- Three round turquoise dots that decorate the top of a white toy, on its right side.
- Datum: the body's vertical axis; bearings run clockwise from the front, seen from above.
- The dots show through holes in the 1.6 mm top wall, all at radius 71: 13.4 mm at 44°, 10.8 mm at 60.3°, 8 mm at 74.4°.
- Under the wall, 2 mm studs at radius 71 and 36.6°, 52.7° and 80° take the piece. They are melted to heads 3.4 mm wide and 0.8 mm thick, 1.2 mm under the wall.
- Room below: the side wall's inner face is at radius 80.5. A 5 mm boss stands at radius 77, 33°.
- Worst load: 133 N pressed straight down on one dot, until the presser rests on the wall.
- Indoor play, ages three to six. No painting.
- 100,000 a year.

Three loose dots would mean three small things to place and fix, so I join them on one curved strip, 16 mm wide and 1.2 mm thick, that lies under the wall. It is injection moulded in turquoise ABS, which needs no paint. Three 2.2 mm holes drop over the studs.

Each dot is 0.3 mm smaller than its hole and ends in a dome that rises by a tenth of the hole's diameter, so the largest stands 1.2 mm proud. The domes are hollow from below. That keeps their walls at 1.2 to 1.5 mm, close to the strip's, so the polished faces don't sink.

The smallest dot is the worst for a press, as it sits close to one stud. That stud takes about 106 N: 106/3.14 = 34 MPa of tension in its shank, and 106/(π × 2 × 0.8) = 21 MPa of shear in its head. This is near the limit of ABS, so that dot must be tested.

CAD program (CadQuery, mm):

```python
"""Right dots."""

import math
import cadquery as cq

WALL, THIN = 1.6, 1.2
DRAFT = 1
GAP = 0.2  # between mouldings that slip together
LEAD_IN = 0.3
STUD_D = 2
TOP_Z = 54
CEILING_Z = TOP_Z - WALL
DOT_R, DOTS = 71, ((44, 13.4), (60.3, 10.8), (74.4, 8))  # bearing and diameter of each
DOT_RISE = 0.1  # of the diameter
STRIP_W, STRIP_ENDS, STRIP_STUD_ANGLES = 16, (40, 76.5), (36.6, 52.7, 80)  # no dot overhangs the studs


def way(angle, length=1):
    return (length * math.cos(math.radians(angle)), length * math.sin(math.radians(angle)))


def lean(height, draft=DRAFT):
    return height * math.tan(math.radians(draft))


STRIP_STUDS = [way(angle, DOT_R) for angle in STRIP_STUD_ANGLES]


def turned(profile, angle=360):
    """Revolves corners (r, z) about Z."""
    return cq.Workplane("XZ").polyline(profile).close().revolve(angle, (0, 0), (0, 1))


def dome(d, rise, z, bottom):
    """A round plug from bottom up to z, with a spherical crown."""
    radius = ((d / 2) ** 2 + rise**2) / (2 * rise)
    half = math.asin(d / 2 / radius) / 2
    middle = (radius * math.sin(half), z + rise - radius * (1 - math.cos(half)))
    return (
        cq.Workplane("XZ")
        .moveTo(0, bottom)
        .lineTo(d / 2 + lean(z - bottom), bottom)
        .lineTo(d / 2, z)
        .threePointArc(middle, (0, z + rise))
        .close()
        .revolve(360, (0, 0), (0, 1))
    )


def arc_strip(z0, z1):
    """The strip that joins the dots, with round ends, narrowing upwards."""
    start, end = STRIP_ENDS
    low = STRIP_W / 2
    high = low - lean(z1 - z0)
    strip = turned(
        [(DOT_R - low, z0), (DOT_R + low, z0), (DOT_R + high, z1), (DOT_R - high, z1)], end - start
    ).rotate((0, 0, 0), (0, 0, 1), start)
    cap = turned([(0, z0), (low, z0), (high, z1), (0, z1)], 180)
    for angle, turn in ((start, start - 180), (end, end)):
        strip = strip.union(cap.rotate((0, 0, 0), (0, 0, 1), turn).translate((*way(angle, DOT_R), 0)))
    return strip


def make_left_dots():
    under = CEILING_Z - THIN
    strip = arc_strip(under, CEILING_Z)
    for angle, d in DOTS:
        place = (*way(angle, DOT_R), 0)
        crown = dome(d - 1.5 * GAP, d * DOT_RISE, TOP_Z - 0.1, CEILING_Z)
        hollow = dome(d - 1.5 * GAP - 2 * THIN, d * DOT_RISE * 0.6, CEILING_Z + 0.6, under)
        strip = strip.union(crown.translate(place)).cut(hollow.translate(place))
    # stud holes with a lead-in at the top
    return (
        strip.copyWorkplane(cq.Workplane("XY", origin=(0, 0, CEILING_Z)))
        .pushPoints(STRIP_STUDS)
        .cskHole(STUD_D + GAP, STUD_D + GAP + 2 * LEAD_IN, 90)
    )


def make_right_dots():
    return make_left_dots().mirror("XZ")


result = make_right_dots()
```
